Behind the front casters of an indoor tow robot, motor electronics stand on the floor plate, and washed floors send spray their way. A wall must close the gap across the welded frame: between side plates 386 mm apart, from the floor plate's top at 50 mm above ground to a deck's underside at 140. The 6 mm floor plate has two slots of 30.4 × 5.4 mm for it, 55 mm either side of the centre. On the centre line, a pivot pin with an 18 mm head must be pushed through from behind at height 124, and two 5 mm charging leads cross at height 76, protected from the edge. It carries no load beyond knocks in assembly. We build 150 robots a year.

Nothing loads this wall, so it only has to fit, seal and weld. It is a flat 5 mm plate of S235, laser cut to 386 × 90 mm, and it goes into the frame before coating.

Two tabs, 30 mm wide and 6 mm deep, drop into the floor's slots and end flush with its underside. They hold the wall upright and in place for welding without a fixture.

The upper hole is 20 mm, so the pin's 18 mm head passes with 1 mm all round. The lower one is 35 mm and takes a stock rubber grommet with a 28 mm bore; 5 mm is the panel thickness that the grommet's groove is made for. Both leads fit through it together. Left at that, the wall would not keep the spray out: the 20 mm hole stays open once the pin is in, and the leads leave about 576 of the 616 mm² in the grommet's bore open. So two rubber plugs go on the parts list and are fitted after coating: a 20 mm blanking plug, pushed in from behind after the pin, and a split 28 mm plug with two 5 mm holes, closed round the leads in the grommet. The cut edges are broken on both sides before it is welded in.

CAD program (FreeCAD, mm):

```python
"""Caster wall, drawn lying flat: x runs across the robot from its centre line, and y is the height above ground. The caster beam's pin goes in through its upper hole. Rubber plugs close both holes after assembly."""

import FreeCAD as App
import Part
from FreeCAD import Vector

SKIRT_Z = 44
FLOOR_T = 6
FLOOR_Z = SKIRT_Z + FLOOR_T
SIDE_X = 193
TAB_L = 30
WELL_WALL_T = 5
WELL_WALL_TAB_X = 55
WELL_GROMMET_Z = 76
DECK_Z = 140
GROMMET_HOLE = 35
CASTER_H = 100
BEAM_T = 12
BLOCK_H = 24
ROCK_Z = CASTER_H + BEAM_T + BLOCK_H / 2
ROCK_PIN = (12, 18, 90.5, 10, 1.25)
SIDES = (1, -1)


def both(points):
    """The points and their mirror images across the centre plane."""
    return [(side * x, y) for side in SIDES for x, y in points]


def holes(points, d):
    """Round holes through the wall, as cylinders to cut."""
    return [Part.makeCylinder(d / 2, WELL_WALL_T + 2, Vector(x, y, -1)) for x, y in points]


wall = Part.makeBox(2 * SIDE_X, DECK_Z - FLOOR_Z, WELL_WALL_T, Vector(-SIDE_X, FLOOR_Z, 0))
tabs = [
    Part.makeBox(TAB_L, 2 * FLOOR_T, WELL_WALL_T, Vector(x - TAB_L / 2, y - FLOOR_T, 0))
    for x, y in both([(WELL_WALL_TAB_X, FLOOR_Z)])
]
wall = wall.multiFuse(tabs).removeSplitter()
wall = wall.cut(holes([(0, ROCK_Z)], ROCK_PIN[1] + 2))
wall = wall.cut(holes([(0, WELL_GROMMET_Z)], GROMMET_HOLE))

result = wall
Part.show(result)
```
